The outer arm of a SCARA robot turns on an elbow reducer and carries the tool shaft 400 mm away. Distances run from the elbow axis, heights from the reducer's output face (Ø85, sixteen M4 screws on Ø77).

- The elbow motor's Ø106 mount, 96 mm across flats, seats at 18 mm height, with a Ø66 spigot and four M5 on Ø97.
- Plates of 76 × 100 mm carry two 60 mm square motors: at 117.7 mm, height 33, and at 226.5 mm, height 108.
- A countershaft housing, 46 × 100 mm, stands at 314.1 mm, height 4, and slides ±3 mm.
- The shaft's two nuts (Ø66 body, Ø86 flange, six M5 on Ø75) seat at heights 96, from above, and 8, from below.
- The elbow's stop block, between radii of 71 and 89 mm, seats from below, 2 mm under the face, on two M6 at a radius of 79 mm, 11° to each side of the arm's middle.

The link beneath reaches to 14 mm below the face, its stop screw (85 mm from the elbow axis) to 10 mm, and the heads of the reducer's fixed screws, within Ø109, to 6 mm. Loads are 11.5 kg on the shaft, 1,200 N of lift and 127 N m at the elbow, in splashes. Covers close top and nose; 500 a year.

The motors and their mounts go in from above, so the arm is an open trough: A356, sand cast on its side round one core, with 9 mm walls, 7 mm in the shallow panels along their outsides, and an 8 mm floor. At 126 mm wide it has 108 mm inside, enough for the 100 mm motor plates.

Cast shelves along both walls carry those plates. They leave 66 mm between them, so a 60 mm motor passes with 3 mm on each side.

The nose is a thick tube that holds both nuts, their seats 88 mm apart. I bore the two seats in one pass, in the same set-up as the elbow's seat, because the shaft must run freely in both nuts and parallel to the elbow axis.

The countershaft housing lies in a milled recess, 52 mm long, which guides it over its ±3 mm. A 4 mm drain leads splashes out of the upper nut's well, and a plug in the nose admits grease between the nuts.

The part in CadQuery (millimetres):

```python
"""Outer arm. The origin lies on the elbow axis, 1 mm below the reducer's output face: each z here is 1 mm more than the brief's height."""

import math
import cadquery as cq

ARM_L = 400
PITCH = {2.5: 0.45, 3: 0.5, 4: 0.7, 5: 0.8, 6: 1, 8: 1.25, 10: 1.5}
CORE = {3: 2.5, 4: 3.3, 5: 4.2, 6: 5, 8: 6.8, 10: 8.5}
CLEAR = {2.5: 2.9, 3: 3.4, 4: 4.5, 5: 5.5, 6: 6.6}
DRILL_POINT = 140
LEAD_IN = 0.5
SPOT_D, SPOT_DEEP = 12, 1.5  # spot face under each grease plug's head
ELBOW_GEAR = dict(ring_h=24, spline_d=85, spline_h=10, spline_circle=77, screw=4)  # size 25
SPLINE_ANGLES = [22.5 * k for k in range(16)]
NUT_D = 66
NUT_CIRCLE = 75
SIX = [30 + 60 * k for k in range(6)]
BELT_PITCH = 5
LIFT_BELT = dict(teeth=100, small=25, large=36)
FIRST_BELT = dict(teeth=110, small=18, large=44)
SECOND_BELT = dict(teeth=76, small=18, large=60)


def pitch_r(teeth):
    return teeth * BELT_PITCH / (2 * math.pi)


def centres(teeth, small, large):
    """The distance between the pulleys at which the belt is taut."""
    step, span = pitch_r(large) - pitch_r(small), 100
    for _ in range(20):
        lean = math.asin(step / span)
        span = ((teeth - (small + large) / 2) * BELT_PITCH / 2 - step * lean) / math.cos(lean)
    return round(span, 2)


def polar(diameter, angles):
    return [(diameter / 2 * math.cos(math.radians(a)), diameter / 2 * math.sin(math.radians(a))) for a in angles]


def corners(half_x, half_y, x=0, y=0):
    return [(x + i * half_x, y + j * half_y) for i, j in ((1, 1), (-1, 1), (-1, -1), (1, -1))]


def both_sides(spots):
    return [(x, side * y) for side in (-1, 1) for x, y in spots]


NOTCH, NOTCH_DEEP = 6, 3.5  # zero marks
LINK_Z = 243
ELBOW_SEAT = 58
PORT_THREAD = 10
ARM_Z, ARM_H, ARM_BACK, ARM_CORNER = 334, 114, -70, 38
ARM_W, ARM_WALL, ARM_FLOOR = 126, 9, 8
ARM_CROWN = 1.1  # the underside falls to the parting line
HUB_D, HUB_H = 119, 8
PAD_X, PAD_H, PAD_CORNER = 269, 4, 25
WAIST_R, WAIST_X, WAIST_Z, NOSE_LUG = 49, 393, (19, 94), (68, 30)
PANEL_X, PANEL_ZS, PANEL_DEEP, PANEL_CORNER = (-30, 384), (18.5, 98), 2, 13
TUBE_R, ROOM_END = 47, 384
DECK_X, DECK_Z, STEP_X, STEP_Z = 58, 21, 92, 13
SPLINE_SEAT = LINK_Z + ELBOW_SEAT + ELBOW_GEAR["ring_h"] + ELBOW_GEAR["spline_h"] - ARM_Z
RELIEF_D, RELIEF_Z, WELL_D, WELL_Z = 112, -3, 86, 13  # room for the reducer's screw heads
ADAPTER_D = 106
ADAPTER_Z = 19
ADAPTER_T = 10
ADAPTER_SPIGOT = 66
SEAL_LEAD_ANGLE = 30
ADAPTER_SCREWS, SWIVEL_POSTS = polar(97, (20, 200)), polar(97, (160, 340))  # two screws and the studs of two posts hold the elbow motor's mount
ADAPTER_HOLES = ADAPTER_SCREWS + SWIVEL_POSTS
SCREW_NUT_Z, SPLINE_NUT_Z, NUT_WELL_D = 97, 9, 88
WELL_DRAIN, NOSE_PORT_Z = 4, 60.5  # the upper well drains out through the nose lug
STOP_RS = (71, 89)
STOP_HOLES = polar(158, (-11, 11))
STOP_PAD = 1
STOP_PAD_W = 70
ARM_EARTH_X, ARM_EARTH_Z, ARM_EARTH_D, ARM_EARTH_DEEP = 70, 11.5, 36, 7  # bare spot face for the earth lug
LIFT_X = ARM_L - centres(**LIFT_BELT)
COUNTER_X = ARM_L - centres(**SECOND_BELT)
ROLL_X = COUNTER_X - centres(**FIRST_BELT)
LIFT_SHELF_Z, ROLL_SHELF_Z, SHELF_Y, SHELF_T, SHELF_ENDS = 109, 34, 33, (10, 17), (-40, 55)
PLATE_L = 76
PLATE_SLOTS = corners(26, 39)
TRAVEL = 3
HOUSING_Z = 5
HOUSING_L = 46
HOUSING_W = 100
HOUSING_CORNER = 11
HOUSING_SLOTS = corners(13, 41)
FLOOR_HOLE_D = 39
CAM_D = 20
CAM_WELL_D = 27
PLATE_CAMS, HOUSING_CAMS = both_sides([((PLATE_L + CAM_D) / 2, 39)]), both_sides([((HOUSING_L + CAM_D) / 2, 36)])
SCREW_INSET = 4.5
TOP_DATUM_X = 164
BOTTOM_DATUM_X = 396
RIM_Y = ARM_W / 2 - SCREW_INSET
TOP_SCREWS = [
    *both_sides([(x, RIM_Y) for x in (52, TOP_DATUM_X, 276, 379)]),
    *both_sides([(ARM_BACK + ARM_CORNER + x, ARM_W / 2 - ARM_CORNER + y) for x, y in polar(2 * (ARM_CORNER - SCREW_INSET), [120])]),
    (ARM_L + RIM_Y, 0),
]
BOTTOM_SCREWS = [
    *both_sides([(BOTTOM_DATUM_X, RIM_Y)]),
    *both_sides([(PAD_X + PAD_CORNER + x, ARM_W / 2 - PAD_CORNER + y) for x, y in polar(2 * (PAD_CORNER - SCREW_INSET), [125])]),
]
UP, DOWN = 1, -1


def shifted(spots, dx):
    return [(x + dx, y) for x, y in spots]


def round_piece(x, z, points):
    """A solid turned about a vertical axis from its half section (r, z)."""
    return cq.Workplane("XZ", origin=(x, 0, z)).polyline(points).close().revolve(360, (0, 0, 0), (0, 1, 0))


def drilled_depth(m, depth):
    return depth + 3 * PITCH[m]


def tap(spots, z, m, depth, way=DOWN):
    """Blind tapped holes that start at z."""
    end, r = drilled_depth(m, depth), CORE[m] / 2
    section = [(0, -1), (m / 2, -1), (m / 2, depth), (r, depth), (r, end), (0, end + r / math.tan(math.radians(DRILL_POINT / 2)))]
    hole = round_piece(0, 0, [(x, way * deep) for x, deep in section]).val()
    return cq.Workplane(origin=(0, 0, z)).pushPoints(spots).eachpoint(lambda place: hole.moved(place), True)


def bore(spots, d, start, end):
    """Flat-ended holes between two heights."""
    return cq.Workplane(origin=(0, 0, start)).pushPoints(spots).circle(d / 2).extrude(end - start)


def nose_bore(x, z, d, depth):
    """A hole that runs from x back towards the elbow."""
    return cq.Workplane("YZ", origin=(x, 0, z)).circle(d / 2).extrude(-depth)


def seat(x, z, d, depth, way=DOWN, lead_angle=45):
    """A bore with a lead-in."""
    r, lead = d / 2, round(LEAD_IN / math.tan(math.radians(lead_angle)), 2)
    return round_piece(x, z, [(0, 0), (r + LEAD_IN, 0), (r, way * lead), (r, way * depth), (0, way * depth)])


def arm_plan(z=0, inset=0, back=ARM_BACK, corner=ARM_CORNER):
    half, x, r = ARM_W / 2 - inset, back + inset, corner - inset
    return (
        cq.Workplane(origin=(0, 0, z))
        .moveTo(ARM_L, -half)
        .threePointArc((ARM_L + half, 0), (ARM_L, half))
        .lineTo(x + r, half)
        .tangentArcPoint((x, half - r), relative=False)
        .lineTo(x, r - half)
        .tangentArcPoint((x + r, -half), relative=False)
        .close()
    )


def side_panel(side):
    """The shallow recess in each side of the arm."""
    face = cq.Plane(origin=(sum(PANEL_X) / 2, side * ARM_W / 2, sum(PANEL_ZS) / 2), xDir=(1, 0, 0), normal=(0, -side, 0))
    panel = cq.Sketch().rect(PANEL_X[1] - PANEL_X[0], PANEL_ZS[1] - PANEL_ZS[0]).vertices().fillet(PANEL_CORNER)
    return cq.Workplane(face).placeSketch(panel).extrude(PANEL_DEEP, taper=45)


def waist():
    """What is left out of the nose between its two rims."""
    r, y, corner = WAIST_R, ARM_W / 2 + 10, 5
    return (
        cq.Workplane(origin=(0, 0, WAIST_Z[0]))
        .moveTo(WAIST_X, y)
        .lineTo(WAIST_X, r + corner)
        .tangentArcPoint((WAIST_X + corner, r), relative=False)
        .lineTo(ARM_L, r)
        .threePointArc((ARM_L + r, 0), (ARM_L, -r))
        .lineTo(WAIST_X + corner, -r)
        .tangentArcPoint((WAIST_X, -r - corner), relative=False)
        .lineTo(WAIST_X, -y)
        .lineTo(WAIST_X + 100, -y)
        .lineTo(WAIST_X + 100, y)
        .close()
        .extrude(WAIST_Z[1] - WAIST_Z[0])
        .edges("not |Z")
        .filter(lambda e: e.Center().x < ARM_L + ARM_W / 2 - 5 and abs(e.Center().y) < ARM_W / 2 + 5)
        .fillet(3)
    )


def shelf_holes(x):
    return shifted(PLATE_SLOTS + PLATE_CAMS, x)


def crosses_floor(edge):
    """True for the edges between the deck, its steps and the floor."""
    centre = edge.Center()
    return edge.geomType() == "LINE" and abs(centre.y) < 1 and centre.x > 0


def arm_room():
    """The cored hollow with its deck and the two pairs of motor shelves."""
    wall = ARM_W / 2 - ARM_WALL
    deck = [(ARM_BACK, 0), (STEP_X + STEP_Z, 0), (STEP_X, STEP_Z), (DECK_X + DECK_Z - STEP_Z, STEP_Z), (DECK_X, DECK_Z), (ARM_BACK, DECK_Z)]
    room = (
        arm_plan(ARM_FLOOR, ARM_WALL)
        .extrude(ARM_H - ARM_FLOOR)
        .cut(cq.Workplane(origin=(ROOM_END, 0, 0)).box(100, ARM_W, 2 * ARM_H, centered=(False, True, False)))
        .cut(bore([(ARM_L, 0)], 2 * TUBE_R, 0, 2 * ARM_H))
        .edges("|Z")
        .edges(">X")
        .fillet(4)
        .cut(cq.Workplane("XZ").polyline(deck).close().extrude(ARM_W, both=True))
    )
    room = room.edges("not (|Z or >Z)").filter(lambda e: not crosses_floor(e)).fillet(3)
    for x, z in ((ROLL_X, ROLL_SHELF_Z), (LIFT_X, LIFT_SHELF_Z)):
        for side in (-1, 1):
            section = [(SHELF_Y, z), (wall + 1, z), (wall + 1, z - SHELF_T[1]), (SHELF_Y, z - SHELF_T[0])]
            shelf = (
                cq.Workplane("YZ", origin=(x + SHELF_ENDS[0], 0, 0))
                .polyline([(side * y, high) for y, high in section])
                .close()
                .extrude(SHELF_ENDS[1] - SHELF_ENDS[0])
            )
            room = room.cut(shelf)
    return room


def housing_seat():
    """It guides the counter housing as the second belt is tightened."""
    return (
        cq.Workplane(origin=(COUNTER_X, 0, HOUSING_Z))
        .rect(HOUSING_L + 2 * TRAVEL, HOUSING_W + 0.4)
        .extrude(ARM_FLOOR)
        .edges("|Z")
        .fillet(HOUSING_CORNER)
    )


NOSE_PORT_X, WELL_OUTLET_X = ARM_L + WAIST_R - SPOT_DEEP, ARM_L + NOSE_LUG[0]
NOSE_PORT_L, WELL_OUTLET_L = WAIST_R - SPOT_DEEP - NUT_D / 2 + 0.5, NOSE_LUG[0] - NUT_WELL_D / 2 + 0.5

centre, nose, gear = [(0, 0)], [(ARM_L, 0)], ELBOW_GEAR
underside = (
    cq.Workplane("YZ")
    .polyline([(0, 0), (ARM_W, 2 * ARM_CROWN), (ARM_W, -1), (-ARM_W, -1), (-ARM_W, 2 * ARM_CROWN)])
    .close()
    .extrude(2 * ARM_L, both=True)
)
arm = (
    arm_plan()
    .extrude(ARM_H)
    .cut(underside)
    .union(arm_plan(-PAD_H, back=PAD_X, corner=PAD_CORNER).extrude(2 * PAD_H))
    .union(cq.Workplane(origin=(ARM_L, 0, -PAD_H)).box(*NOSE_LUG, ARM_H + PAD_H, centered=(False, True, False)))
    .union(cq.Workplane(origin=(0, 0, -HUB_H)).circle(HUB_D / 2).extrude(2 * HUB_H))
    .union(cq.Workplane().box(STOP_RS[1], STOP_PAD_W, 2 * STOP_PAD, centered=(False, True, True)))
    .cut(waist())
    .cut(side_panel(-1))
    .cut(side_panel(1))
    .cut(arm_room())
)

# elbow reducer and motor
arm = (
    arm.cut(bore(centre, RELIEF_D, -HUB_H, RELIEF_Z))
    .cut(seat(0, RELIEF_Z, gear["spline_d"], SPLINE_SEAT - RELIEF_Z, UP))
    .cut(bore(centre, ADAPTER_D + 1, ADAPTER_Z, ADAPTER_Z + ADAPTER_T))
    .cut(bore(centre, WELL_D, DECK_Z, WELL_Z))
    .cut(seat(0, WELL_Z, ADAPTER_SPIGOT, WELL_Z, lead_angle=SEAL_LEAD_ANGLE))
    .cut(bore(polar(gear["spline_circle"], SPLINE_ANGLES), CLEAR[gear["screw"]], WELL_Z, 0))
    .cut(bore(ADAPTER_HOLES, 5, ADAPTER_Z, RELIEF_Z))
    .cut(bore(STOP_HOLES, 6, STEP_Z, -STOP_PAD))
    .cut(cq.Workplane(origin=(ARM_BACK, 0, 0)).slot2D(2 * NOTCH_DEEP, NOTCH).extrude(NOTCH))
)

# nuts
arm = arm.cut(bore(nose, NUT_WELL_D, ARM_H, SCREW_NUT_Z)).cut(bore(nose, NUT_WELL_D, -PAD_H, SPLINE_NUT_Z))
for z, way in ((SCREW_NUT_Z, DOWN), (SPLINE_NUT_Z, UP)):
    arm = arm.cut(seat(ARM_L, z, NUT_D, 50, way)).cut(tap(shifted(polar(NUT_CIRCLE, SIX), ARM_L), z, 5, 11, way))
arm = arm.cut(nose_bore(WELL_OUTLET_X, SCREW_NUT_Z + WELL_DRAIN / 2 + 0.1, WELL_DRAIN, WELL_OUTLET_L))

# grease reaches the shaft between the two nuts
arm = (
    arm.cut(nose_bore(NOSE_PORT_X + 2 * SPOT_DEEP, NOSE_PORT_Z, SPOT_D, 2 * SPOT_DEEP))
    .cut(nose_bore(NOSE_PORT_X, NOSE_PORT_Z, 5, PORT_THREAD))
    .cut(nose_bore(NOSE_PORT_X, NOSE_PORT_Z, CORE[5], NOSE_PORT_L))
)

# countershaft and motor shelves
arm = (
    arm.cut(housing_seat())
    .cut(bore([(COUNTER_X, 0)], FLOOR_HOLE_D, HOUSING_Z, -PAD_H))
    .cut(bore(shifted(HOUSING_CAMS, COUNTER_X), CAM_WELL_D, ARM_FLOOR, HOUSING_Z))
    .cut(bore(shifted(HOUSING_SLOTS + HOUSING_CAMS, COUNTER_X), 5, HOUSING_Z, -PAD_H))
)
for x, z in ((ROLL_X, ROLL_SHELF_Z), (LIFT_X, LIFT_SHELF_Z)):
    arm = arm.cut(bore(shelf_holes(x), 5, z, z - SHELF_T[1] + 3))

# earth
arm = arm.cut(bore([(ARM_EARTH_X, 0)], ARM_EARTH_D, DECK_Z, ARM_EARTH_Z))
arm = arm.cut(tap([(ARM_EARTH_X, 0)], ARM_EARTH_Z, 4, ARM_EARTH_DEEP))

# covers
arm = arm.cut(tap(TOP_SCREWS, ARM_H, 3, 8)).cut(tap(BOTTOM_SCREWS, -PAD_H, 3, 8, UP))

result = arm
```
